Round mint discs cover the openings at both sides of a toy robot's head. The head comes in a front and a rear half, which meet across the middle of the opening.

Datum: the outer face of the collar round the opening, on the ear's axis.

- Opening: 26 mm across, with two flats 24.8 mm apart, one to the front and one to the rear.
- The collar is 1.9 to 2.0 mm thick and 32.8 mm across outside. Behind it there is a free space of 31.6 mm diameter and 6 mm depth.
- Stand out no more than 4 mm.
- Hold an outward pull of 90 N.
- Neither turn nor rattle, in a child's hands or in a parcel.
- Add no work to the line beyond laying it in place.
- 200,000 a year.

Since the head closes from front and rear, it can do the fastening. The ear gets a groove, the two halves close into it, and no glue or clip is needed.

It is ABS, injection moulded, with two slides that form the groove and draw to front and rear, clear of the ribs on its flats. The groove is 2.2 mm wide for a collar of up to 2.0 mm. Its neck is 25.8 mm across, with two flats at 24.6 mm that face those of the opening, so the ear can't spin. Flats that only just touch would let it rattle: a neck moulded a few hundredths small is then free to move 0.2 mm along its axis and up and down. So each flat has two small crush ribs, 25.1 mm across their tips, which the halves flatten by 0.15 mm on each side as they close. They still bite if the neck is up to 0.3 mm too small, and the gap of 0.1 mm beside them leaves the crushed plastic room. ABS crushes at about 60 MPa, so the screws that close the head squeeze each ear with about 2 x 0.3 x 2 x 60 = 72 N. If creep leaves a third of that, friction still holds 2 x 0.3 x 24 = 14 N, over 600 times the ear's weight. Sloped edges on both sides of the groove lead the halves in.

Behind the collar lies a flange of 31.2 mm diameter and 1.5 mm thickness. At 90 N, the shear where it joins the neck is 90 / (π x 25.8 x 1.5) = 0.7 MPa. The flange also bends, so a pull test has the last word.

Outside is a shallow dome, 3 mm high. The ear is hollow from behind with walls of about 1.5 mm, or 0.9 mm at the flats, so the middle of the dome shouldn't sink. Its rim is thicker, about 2 mm, and a faint ring may show where the neck joins it; the first mouldings will tell.

The part in FreeCAD (millimetres):

```python
"""Ear. A shallow dome on z = 0, with a flared groove below it that the shells close into. They crush small ribs on two flats of its neck, so it neither turns nor rattles."""

import math

import FreeCAD as App
import Part
from FreeCAD import Vector

LEAD_IN = 0.4  # on what enters as the pieces go together
EAR_X, EAR_R, EAR_H = 53.7, 15.6, 3
EAR_HOLE_R, EAR_SEAT_R, EAR_SEAT_X, EAR_FLANGE_T, EAR_WALL = 13, 15.8, 51.7, 1.5, 1.5
EAR_FLAT, EAR_RAMP = 12.4, 1.5  # the opening's two flats, from the ear's axis, and the length of the groove's lead-in
SEAT_PLAY = 0.1  # on each side
CRUSH_X, CRUSH_BITE = 3, 0.15  # the ribs on the neck's flats: from each flat's middle, and how far the halves flatten them
EAR_GROOVE = EAR_X - EAR_SEAT_X + 2 * SEAT_PLAY

neck, flange = EAR_HOLE_R - SEAT_PLAY, EAR_SEAT_R - 2 * SEAT_PLAY
flat = EAR_FLAT - SEAT_PLAY  # leaves room for what is crushed
crush = (SEAT_PLAY + CRUSH_BITE) * 2 ** 0.5  # the side of a square bar that stands on edge, half sunk in the flat
seat = -EAR_GROOVE
back, bore, rim = seat - EAR_FLANGE_T, neck - EAR_WALL, EAR_H * 0.6


def dome_arc(top, r, z):
    """Arc from the axis at height top, level there, out to radius r at height z."""
    drop = top - z
    radius = (r ** 2 + drop ** 2) / (2 * drop)
    middle = Vector(r / 2, 0, top - radius + math.sqrt(radius ** 2 - (r / 2) ** 2))
    return Part.Arc(Vector(0, 0, top), middle, Vector(r, 0, z)).toShape()


def round_rim(shape, r, z, radius):
    """Fillet the circular edge of radius r at height z."""
    start = Vector(r, 0, z)
    edges = [e for e in shape.Edges
             if len(e.Vertexes) == 1 and e.Vertexes[0].Point.distanceToPoint(start) < 1e-4]
    return shape.makeFillet(radius, edges)


points = [(EAR_R - 0.3, rim), (EAR_R, LEAD_IN), (EAR_R - EAR_RAMP, 0), (neck, 0), (neck, seat), (flange - EAR_RAMP, seat), (flange, seat - LEAD_IN),
          (flange, back), (bore, back), (bore - 0.1, 0.8)]
outline = Part.makePolygon([Vector(x, 0, z) for x, z in points])
section = Part.Wire(outline.Edges + [
    dome_arc(EAR_H - EAR_WALL, bore - 0.1, 0.8),
    Part.makeLine(Vector(0, 0, EAR_H - EAR_WALL), Vector(0, 0, EAR_H)),
    dome_arc(EAR_H, EAR_R - 0.3, rim),
])
ear = Part.Face(section).revolve(Vector(0, 0, 0), Vector(0, 0, 1), 360)
ear = round_rim(ear, EAR_R - 0.3, rim, 1.5)
ear = round_rim(ear, bore - 0.1, 0.8, 0.6)

flats = [Part.makeBox(EAR_R, 2, EAR_GROOVE, Vector(-EAR_R / 2, s * (flat + 1) - 1, seat)) for s in (-1, 1)]
ear = ear.cut(flats).removeSplitter()

# crush ribs
bar = Part.makeBox(crush, crush, EAR_GROOVE, Vector(-crush / 2, -crush / 2, 0))
bar.rotate(Vector(0, 0, 0), Vector(0, 0, 1), 45)
ribs = [bar.translated(Vector(x, y, seat)) for x in (-CRUSH_X, CRUSH_X) for y in (-flat, flat)]
ear = ear.multiFuse(ribs).removeSplitter()

result = ear
Part.show(result)
```
